To lower a lift table, a rod pulls up on one end of this small lever, and its other end pushes a valve pin down.

From the lever's pivot, at rest:
- pivot: a 6 mm pin in a fork with a slot 8.4 mm wide;
- rod: its 5 mm end passes across the lever 36 mm to one side, level with the pivot, and rises about 9 mm;
- valve pin: vertical, 15 mm to the other side, its flat top level with the pivot. It is pushed down nearly 4 mm against up to 500 N.

The valve pin fits closely and must not be dragged sideways. The rod hangs from a welded handle, whose height varies between tables, so the lever needs a way to take up the error. Oil and salt are about. 500 a year.

The arms of 36 and 15 turn 500 N at the valve into about 210 N at the rod. An 8 mm plate fits the fork with 0.4 to spare, so I laser cut it from S235. The tail is 12 high at the rod and deepens to 19 beside the pivot, where it takes about 13 N/mm2. The nose, 12 high, takes about 23 where it leaves the arm.

To take up the handle's error, the nose is tapped M4, 15 from the pivot, for a locked set screw that presses the pin.

Height matters here. The lever swings 15 degrees. On a straight nose the screw's tip would hang 8.5 below the pivot and wipe 2.7 across the pin. So I crank the nose up until its underside is 2.5 above the pivot's level. The tip then projects 2.5, lies level with the pivot and wipes only 0.5.

The pivot hole is reamed to 6 and the rod's hole is 5.2, so that the rod can turn. Zinc plating finishes it.

The model, in OpenSCAD:

```openscad
// Rocker. A locked screw in its nose presses the release pin, and takes up the errors of handle and pull rod.
// The nose is cranked, so that the screw's tip lies level with the pivot and wipes only 0.5 across the pin.
// Drawn lying flat about the pivot: y is up, and the pin lies toward +x.

$fn = 96;

SLIP = 0.2;  // clearance of the pull rod in its hole
ROCKER_NOSE = 15;
ROCKER_TAIL = 36;
ROCKER_R = 6;
ROCKER_T = 8;
LINKAGE_PIN_D = 6;
ADJUSTER = 4;
ADJUSTER_OUT = 2.5;
ROCKER_TOP = ADJUSTER_OUT + 2 * ROCKER_R;
PULL_ROD_D = 5;
PULL_ROD_HOLE = PULL_ROD_D + SLIP;
FILLET = 1.5;
eps = 0.01;

module arm() {
    hull() {
        translate([-ROCKER_TAIL, 0]) circle(ROCKER_R);
        circle(ROCKER_R);
        translate([0, ROCKER_TOP - ROCKER_R]) {
            circle(ROCKER_R);
            square(ROCKER_R);  // sharp corner, flush with the top of the nose
        }
    }
}

module nose() {
    offset(r = FILLET) offset(delta = -FILLET)
        translate([0, ADJUSTER_OUT])
            square([ROCKER_NOSE + ADJUSTER + 1, 2 * ROCKER_R]);
}

module outline() {
    // rounds the inner corner under the nose
    offset(r = -FILLET) offset(delta = FILLET) {
        arm();
        nose();
    }
}

module adjuster_hole() {
    translate([ROCKER_NOSE, ROCKER_TOP + eps, 0])
        rotate([90, 0, 0])
            cylinder(d = ADJUSTER, h = 2 * ROCKER_R + 2);
}

difference() {
    linear_extrude(ROCKER_T, center = true)
        difference() {
            outline();
            circle(d = LINKAGE_PIN_D);
            translate([-ROCKER_TAIL, 0]) circle(d = PULL_ROD_HOLE);
        }
    adjuster_hole();
}
```
